Wanted, 20,000 a year: the hard connector between a robot tool's vacuum stud and a soft, replaceable suction cup. Datum: the cup's top face.

- Above: a hollow M5 stud reaching 5 mm past a 9 mm sealing washer, tightened to 1.5 N m with a 13 mm open spanner. There is 8 mm of height for the connector and the washer here.
- Below: the cup's neck, with a free bore of 8 mm and a 2.2 mm wall, opening to 9.5 mm at the top. At 4.5 mm down, a ledge faces downward into a recess 9.5 mm across.
- A stiff ring holds the neck from outside, 2 to 4 mm down.
- The cup's top swells to 14.9 mm and needs a stop.
- The work can rise to 8 mm below the datum and must not be touched.
- Air must pass through, sealed, at 90 kPa vacuum.
- The cup stays on to 96 N, but can be changed by hand.
- Mass under 3.3 g, which makes 5.3 g with the cup and its ring; 5 to 60 °C.

Tightening to 1.5 N m pulls the thread with about 1,500 N, which a plastic would creep under at 60 °C. Brass would weigh 9.4 g in this shape; 6061-T6 weighs 3.0 g. The piece is round, so it is turned from bar, with only the two flats milled. Black anodising protects the surface.

The head is 15 mm across and 6 mm high, and its underside is the stop for the cup's swollen top, which shows only at the flats. Its top is a flat 10 mm face for the washer. The flats are 12.8 mm apart. A 4.2 mm drill runs right through, serving both as M5 tap drill and air bore.

The 8.5 mm spigot squeezes the neck by 11 % and seals it. A 9.3 mm barb with a 20° lead-in goes 0.3 mm past the ledge, so the neck closes behind its square back. The spigot ends at 7 mm, 1 mm clear of the work. Holding 96 N has to be tested.

The model, in CadQuery:

```python
"""Fitting. Coned head with two spanner flats and the M5 port, on a barbed spigot."""

import math
import cadquery as cq

SHOULDER_Z = 6  # the ring's underside, counted like CATCH_Z from the cup's lip, 10 below the cup's top face
COLLAR_H = 2
CATCH_DROP = 0.5  # the cup's ledge for the barb lies this far below the ring's underside
RING_H = 2
HEAD_D = 15
HEAD_H = 6
HEAD_CONE_H = 1.5
SEAL_FACE_D = 10  # takes the sealing washer of the tool's M5 stud
FLATS = 12.8  # for a 13 mm spanner, ISO 691
PORT_D = 5  # M5, ISO 965 class 6H; the thread is drawn plain, at its major diameter
PORT_DEPTH = 7
PORT_MOUTH_D = 5.2  # a chamfer that keeps the tap's burr off the sealing face
PORT_MOUTH_ANGLE = 90
AIR_BORE_D = 4.2  # the M5 tap drill, right through
SPIGOT_D = 8.5
OVERTRAVEL = 0.3  # of the barb past the ledge, so that the squeezed neck closes behind it before the head lands
BARB_D = 9.3  # catches 0.4 a side once the neck sits on the spigot, squeezes the neck by 30 % as it passes the ring; by estimate, not yet tested, goes in wet with 40 N and holds 110 N
BARB_L = 2.2
BARB_LAND = 0.3
BARB_ANGLE = 20  # lead-in; the back is square
BARB_EDGE_R = 0.2  # where the ledge bears
BARB_NOSE_R = 0.5
EDGE_BREAK = 0.1  # under the head


def tan(degrees):
    return math.tan(math.radians(degrees))


COLLAR_Z = SHOULDER_Z + RING_H
CUP_H = COLLAR_Z + COLLAR_H
CATCH_Z = SHOULDER_Z - CATCH_DROP
SHANK_L = CUP_H - CATCH_Z + OVERTRAVEL
SPIGOT_L = SHANK_L + BARB_L
BARB_TIP_D = BARB_D - 2 * (BARB_L - BARB_LAND) * tan(BARB_ANGLE)

# Turned body
fitting = (
    cq.Workplane("XZ")
    .polyline([
        (0, -SPIGOT_L), (BARB_TIP_D / 2, -SPIGOT_L), (BARB_D / 2, -SHANK_L - BARB_LAND), (BARB_D / 2, -SHANK_L),
        (SPIGOT_D / 2, -SHANK_L), (SPIGOT_D / 2, 0), (HEAD_D / 2 - EDGE_BREAK, 0), (HEAD_D / 2, EDGE_BREAK),
        (HEAD_D / 2, HEAD_H - HEAD_CONE_H), (SEAL_FACE_D / 2, HEAD_H), (0, HEAD_H),
    ])
    .close()
    .revolve(360, (0, 0), (0, 1))
)
fitting = (
    fitting.edges("%CIRCLE")
    .filter(lambda e: math.isclose(e.radius(), BARB_D / 2, abs_tol=1e-6))
    .edges(">Z")
    .fillet(BARB_EDGE_R)
)
fitting = fitting.faces("<Z").edges().fillet(BARB_NOSE_R)

# Air bore and port
fitting = (
    fitting.faces(">Z")
    .workplane(origin=(0, 0, HEAD_H))
    .hole(AIR_BORE_D)
    .faces(">Z")
    .workplane(origin=(0, 0, HEAD_H))
    .cskHole(PORT_D, PORT_MOUTH_D, PORT_MOUTH_ANGLE, depth=PORT_DEPTH)
)

# Spanner flats
fitting = fitting.cut(
    cq.Workplane("XY")
    .rarray(HEAD_D, HEAD_D, 1, 2)
    .rect(HEAD_D, HEAD_D - FLATS)
    .extrude(HEAD_H)
)

result = fitting
```
